Two clamps lock the rim of a milling machine's rotary table. Each is tightened by hand through an M8 bolt, and this part is the lever on that bolt.

- The bolt's round head is 12 mm across. An M8 thread runs right through it crosswise.
- That thread's axis lies 8 mm above the clamp block, which reaches 11 mm out from the bolt's axis.
- Tight, the lever points straight outward. Slackened, it must swing 90 degrees to lie beside the table's rim, which passes 8 mm from the bolt's axis.
- The hand pulls 100 N at 50 mm from the bolt's axis, many times a day.
- The lever must not unscrew in use.
- Hands, chips and coolant touch it all day.
- 3,000 a year, two for each table.

The hand needs a lever that reaches past 50 mm from the bolt's axis. This one stands 51 mm out of the 12 mm head, so it ends 57 mm from the axis.

It is turned from C45 bar in one piece with its M8 thread, and satin-chromed, since bare C45 would rust under coolant and damp hands. The thread is 11 mm long and fills nearly the whole head. There is no shoulder: the lever jams on the run-out of its thread, so the round head needs no flat for it to seat on.

The weakest section is the thread's core at the head's surface, 6.47 mm across. With 44 mm of lever it sees 100 × 44 / 26.5 = 166 MPa, about half the yield strength of C45.

From 8 mm at the head the lever thickens to 11.5 mm at half its length, which fills the fingers better. Beside the rim that still leaves 8 − 5.75 = 2.25 mm, and more above the clamp block. The end is rounded by 1 mm.

CAD program (build123d, mm):

```python
"""Clamp handle. z runs outward along the lever from the surface of the bolt's head, 6 mm from the bolt's axis."""

from build123d import *

HANDLE_D, HANDLE_ROOT_D, HANDLE_L, HANDLE_THREAD_L = 11.5, 8, 51, 11


def half_section(*corners):
    """The section of a turned piece, from corners (diameter, z) or (diameter, z, chamfer); a negative chamfer is a radius."""
    with BuildSketch(Plane.XZ) as section:
        Polygon(*[(d / 2, z) for d, z, *_ in corners], align=None)
        for d, z, size in (c for c in corners if len(c) == 3):
            corner = section.vertices().sort_by_distance((d / 2, z, 0))[0]
            chamfer(corner, size) if size > 0 else fillet(corner, -size)
    return section.sketch


with BuildPart() as handle:
    revolve(half_section((0, -HANDLE_THREAD_L), (HANDLE_ROOT_D, -HANDLE_THREAD_L, 1), (HANDLE_ROOT_D, 0), (HANDLE_D, HANDLE_L / 2),
                         (HANDLE_D, HANDLE_L, -1), (0, HANDLE_L)), Axis.Z)

result = handle.part
```
